Two foam rollers pull a straw mat downward. Please design the side plate that carries their undriven ends and hangs them from a frame rail.

Measure from the driven roller's axis, rearward and up.
- The second roller's axis is 32 mm forward, at the same height. Both are 30 mm across.
- Each runs in a sealed flanged bearing, 8 × 16 × 5 mm, with a flange 18 × 1.1 mm on the roller's side.
- The rail is a 20 mm slotted profile for M5. The plate lies against its side face, whose slot is 56 mm up.
- A plastic guide below butts against the plate and takes 2.9 mm screws 27 and 40 mm forward, 21 mm down.
- Another plate on the same rail face begins 36 mm rearward.

A jam puts 27 N on this plate. Blown sand; twenty a year.

Everything here lies in one plane, so a flat laser-cut plate of 5052 is enough. Only the two bearing seats are reamed, since a cut edge is too rough for a press fit.

The bearing sets the thickness. Behind its 1.1 mm flange it is 3.9 mm long, so a 4 mm plate holds the whole ring and nothing stands out on the rail's side. The seats are 15.99 mm, for a light press, with 16 mm of metal between them.

The plate is 83 × 97 mm. Its rear edge, at 34 mm, stays 2 mm short of the next plate. Two M5 holes, 52 mm apart on the slot's line, keep it from turning on the rail. Two 3.4 mm holes take the guide's screws.

A 67 × 30 mm window between bearings and rail saves about 20 g. With 27 N on it, the plate is hardly stressed.

CAD program (build123d, mm):

```python
"""Front end cheek."""

from build123d import *

CLEAR = {3: 3.4, 4: 4.5, 5: 5.5, 6: 6.6, 8: 8.4}
TOP_Z = 246
MOTOR_SHAFT = 6
B626 = (6, 19, 6, 10.2)
B689 = (9, 17, 5, 12)
B608 = (8, 22, 7, 12.5)
B688 = (8, 16, 5, 10.6)
SEAT_FIT = 0.01
FEED_Z = 190
CHEEK_T = 4
ROLLER_D = 30
NIP = 2
ROLLER_GAP = ROLLER_D + NIP
FEED_MOTOR_HOLES = [(v, up) for v in (-9, 9) for up in (9, -24)]  # worm gearmotor: four M3 on 18 x 33
FRONT_CHEEK = ((-49, 34), (-31, 66))
FRONT_CHEEK_SCREWS, CHEEK_WINDOW = (-30, 22), ((-41, 26), (17, 47))
GUIDE_TOP = -16
GUIDE_H = 10
GUIDE_SCREWS = [(v, GUIDE_TOP - GUIDE_H / 2) for v in (-40, -27)]
WHEEL_SEAT, DRIVE_SEAT, DISC_SEAT, ROLLER_SEAT = ((size[1] - SEAT_FIT, size[2]) for size in (B626, B689, B608, B688))


def outline(points, radius=0):
    """A polygon with rounded corners."""
    if sum(a[0] * b[1] - b[0] * a[1] for a, b in zip(points, [*points[1:], points[0]])) < 0:
        points = points[::-1]
    with BuildSketch() as shape:
        Polygon(*points, align=None)
        if radius:
            fillet(shape.vertices(), radius)
    return shape.sketch


def window(xs, ys, radius=0):
    return outline([(xs[0], ys[0]), (xs[1], ys[0]), (xs[1], ys[1]), (xs[0], ys[1])], radius)


def holes(d, places):
    """Round faces at the places, to be cut from a sketch or added to it."""
    return [Pos(*place) * Face(Wire.make_circle(d / 2)) for place in places]


def cheek(size, fixings, motor):
    """A side plate of a feed station, about the driven roller. The 16 mm seats take flanged 688 bearings."""
    with BuildPart() as part:
        with BuildSketch():
            add(window(*size, 4))
            add(fixings, mode=Mode.SUBTRACT)
            add(holes(CLEAR[3], GUIDE_SCREWS + (FEED_MOTOR_HOLES if motor else [])), mode=Mode.SUBTRACT)
            add(holes(ROLLER_SEAT[0], [(-ROLLER_GAP, 0)]), mode=Mode.SUBTRACT)
            Circle((MOTOR_SHAFT + 2 if motor else ROLLER_SEAT[0]) / 2, mode=Mode.SUBTRACT)
        extrude(amount=CHEEK_T)
    return part.part


FRONT_FIXINGS = [(v, TOP_Z - FEED_Z) for v in FRONT_CHEEK_SCREWS]
motor = False

result = cheek(FRONT_CHEEK, [*holes(CLEAR[5], FRONT_FIXINGS), window(*CHEEK_WINDOW, 6).face()], motor)
```
